Behind the motor of an engraver's vertical slide we need a closing panel that also holds the moving end of the cable chain. Datum: the slide's top at the panel's inner face, on the slide's middle; y up. The hood it closes is 94 wide inside and 118.5 high inside.

A mounting plate at the bottom has M4 threads at x ±14, y 5. Two M5 spacers offer threads at x ±23, y 40. The chain's bracket, 30 wide, hangs from two M4 screws 33 apart, in line front to back and centred 39 behind the datum. Its mounting face is at y 114.5. Motor and sensor leads, 5 and 3 mm, turn in below it, on the left. Allow 20 N for the chain's weight and jerk. Spray and chips get everywhere. The yearly need is 100.

Panel and chain support can be one piece of steel sheet: laser cut, with a shelf folded back at the top. That saves a bracket and its screws.

The chain's 20 N acts 39 mm out on a shelf 62.7 wide. In 2 mm sheet that is 780 ÷ 42 = 19 MPa at the fold, so no gusset is needed. The shelf's underside is at 114.5 and its top at 116.5, just below the hood's ceiling. It reaches 67 back, past both bracket screws, which are held by clinch nuts in 5.4 mm holes.

The panel is 93.4 wide, 0.3 clear of the hood on each side. Two screws at the bottom and two at the spacers hold it, so the chain's pull can't bend it about its lower edge. A 14 mm hole at the left, under the shelf, takes a rubber grommet for the leads. It is tumbled and powder coated against the spray.

Right of the shelf the panel rises to 118, which is 0.5 under the hood's ceiling. If it ended at 111.5, level with the foot of the fold, it would leave an opening 7 high and 31 wide, and spray and chips would get in to the motor. A relief slit 2 wide parts it from the fold, and the folding tools end there; the slit is filled with sealant after coating.

Over the shelf a slit of 2 is left under the ceiling, and would let spray in too. Once the hood is on, a strip of closed-cell foam, 10 wide and 4 thick, is stuck along the top of the shelf, pushed up against the ceiling's rear edge. Under the ceiling, the motor would rub the strip as the hood slides on.

CAD program (build123d, mm):

```python
"""Z back sheet."""

from typing import NamedTuple
from build123d import *

PITCH = {3: 0.5, 4: 0.7, 5: 0.8, 6: 1, 8: 1.25}
CLEARANCE = {3: 3.4, 4: 4.5, 5: 5.5, 6: 6.6, 8: 9}
COUNTERBORE = {3: (6, 3.2), 4: (8, 4.5), 5: (9.5, 5.5), 6: (11, 6.5)}
COUNTERSINK = 2.24  # times the screw's diameter, ISO 10642
PROFILE_T = 22
SEAT_DEPTH = 1
BLOCK_H = 28
GUIDE_H = BLOCK_H - 2 * SEAT_DEPTH  # between the faces of the two pieces that a guide joins
DRIVE_PLATE_T = 10
DRIVE_PILOT = 2
PLATE_OUT = DRIVE_PLATE_T - DRIVE_PILOT
SHEET = 1.5
HOOD_W = 97
BRIDGE_Y = 415
CARRIAGE_T = 12
BLOCK_PLATE_T = 15
CARRIAGE_Y = BRIDGE_Y - GUIDE_H
BLOCK_PLATE_Y = CARRIAGE_Y - CARRIAGE_T
SLIDE_Z = 292
SLIDE_L = 255
SLIDE_BACK = BLOCK_PLATE_Y - BLOCK_PLATE_T - GUIDE_H
SLIDE_FRONT = SLIDE_BACK - PROFILE_T
SLIDE_TOP = SLIDE_Z + SLIDE_L
BACK_T = 2
Z_HOOD_D = 85
Z_HOOD_H = 120
CHAIN_Y = 436
CHAIN_LIFT = 10.5
CHAIN_TOP_Z = 651
ANCHOR_HOLES = 33


class Holes(NamedTuple):
    """Like holes in one face: the way that face looks ("+Z"), its level, the spots in the two other coordinates, and the depth.
    kind: tapped (blind), threaded (through), clear, counterbored or countersunk for a screw of that size; drilled, reamed (through) or dowel (reamed, blind) to that diameter."""
    kind: str
    size: float
    face: str
    level: float
    spots: list
    depth: float
    sunk: float = 0  # a counterbore's depth, where it isn't the usual one

    def counterbore(self):
        diameter, depth = COUNTERBORE[self.size]
        return diameter, self.sunk or depth

    def outward(self):
        return Vector(*[int(self.face[0] + "1") * (axis == self.face[1]) for axis in "XYZ"])

    def points(self):
        k = "XYZ".index(self.face[1])
        return [Vector(*spot[:k], self.level, *spot[k:]) for spot in self.spots]

    def mouths(self):
        return [Plane(origin=point, z_dir=self.outward()).location for point in self.points()]

    def drilled_depth(self):
        return self.depth + 2 * PITCH[self.size]


def drill(table):
    """Cuts a table of holes into the part that is being built."""
    for row in table.values():
        with Locations(*row.mouths()):
            if row.kind == "counterbored":
                CounterBoreHole(CLEARANCE[row.size] / 2, row.counterbore()[0] / 2, row.counterbore()[1], row.depth)
            elif row.kind == "countersunk":
                CounterSinkHole(CLEARANCE[row.size] / 2, COUNTERSINK * row.size / 2, row.depth, 90)
            else:
                Hole((CLEARANCE[row.size] if row.kind == "clear" else row.size) / 2, row.depth)
            if row.kind == "tapped":
                Hole((row.size - PITCH[row.size]) / 2, row.drilled_depth())


def grid(across, along):
    return [(u, v) for u in across for v in along]


def pair(half, about=0):
    return (about - half, about + half)


def outline(corners):
    """A sketch from corners (u, v, radius), given anticlockwise."""
    with BuildSketch() as sketch:
        Polygon(*[corner[:2] for corner in corners], align=None)
        for u, v, radius in corners:
            if radius:
                fillet(sketch.vertices().sort_by_distance((u, v, 0))[0], radius)
    return sketch.sketch


DRIVE_MOUNT_X = 23
DRIVE_MOUNT_Z = (20, 32)
HOOD_INSIDE = HOOD_W / 2 - SHEET
Z_BACK_Y = SLIDE_FRONT + Z_HOOD_D - BACK_T
BACK_SCREWS_X = 14
CORNER_GAP = 0.3


def angle(start, end, height, t):
    """An L section under v = 0 from u = start, with a leg hanging down at u = end."""
    return [(start, -t, 0), (end - t, -t, t), (end - t, -height, 0), (end, -height, 0), (end, 0, 2 * t), (start, 0, 0)]


SHELF_Y, SHELF_RIGHT, SHELF_L, TAB_CORNER = CHAIN_TOP_Z + CHAIN_LIFT + BACK_T - SLIDE_TOP, 16, 67, 4
BACK_H = SHELF_Y - 2 * BACK_T - 1
RELIEF_W, CEILING_GAP = 2, 0.5  # the relief slit beside the fold is filled with sealant after coating
RISER_X, RISER_TOP = SHELF_RIGHT + RELIEF_W, Z_HOOD_H - SHEET - CEILING_GAP  # right of the shelf the panel rises to close the hood; over the shelf a foam strip does
BACK_HALF = HOOD_INSIDE - CORNER_GAP
GROMMET_SPOT = (-35, CHAIN_TOP_Z - SLIDE_TOP - 6)
BACK_SHEET_HOLES = {
    "motor plate": Holes("clear", 4, "-Z", -BACK_T, grid(pair(BACK_SCREWS_X), [DRIVE_PLATE_T / 2]), BACK_T),
    "pillars": Holes("clear", 5, "-Z", -BACK_T, grid(pair(DRIVE_MOUNT_X), [PLATE_OUT + DRIVE_MOUNT_Z[1]]), BACK_T),
    "grommet": Holes("drilled", 14, "-Z", -BACK_T, [GROMMET_SPOT], BACK_T),
    "anchor": Holes("drilled", 5.4, "+Y", SHELF_Y, grid([0], pair(ANCHOR_HOLES / 2, Z_BACK_Y - CHAIN_Y)), BACK_T),
}

with BuildPart() as part:
    extrude(outline([(-BACK_HALF, 0, 2), (BACK_HALF, 0, 2), (BACK_HALF, RISER_TOP, 2), (RISER_X, RISER_TOP, 0), (RISER_X, BACK_H, 0), (-BACK_HALF, BACK_H, 0)]), -BACK_T)
    extrude(Plane.YZ.offset(-BACK_HALF) * outline(angle(BACK_H, SHELF_Y, SHELF_L, BACK_T)), BACK_HALF + SHELF_RIGHT)
    fillet(part.edges().filter_by(Axis.Y).group_by(Axis.Z)[0], TAB_CORNER)
    drill(BACK_SHEET_HOLES)

result = part.part
```
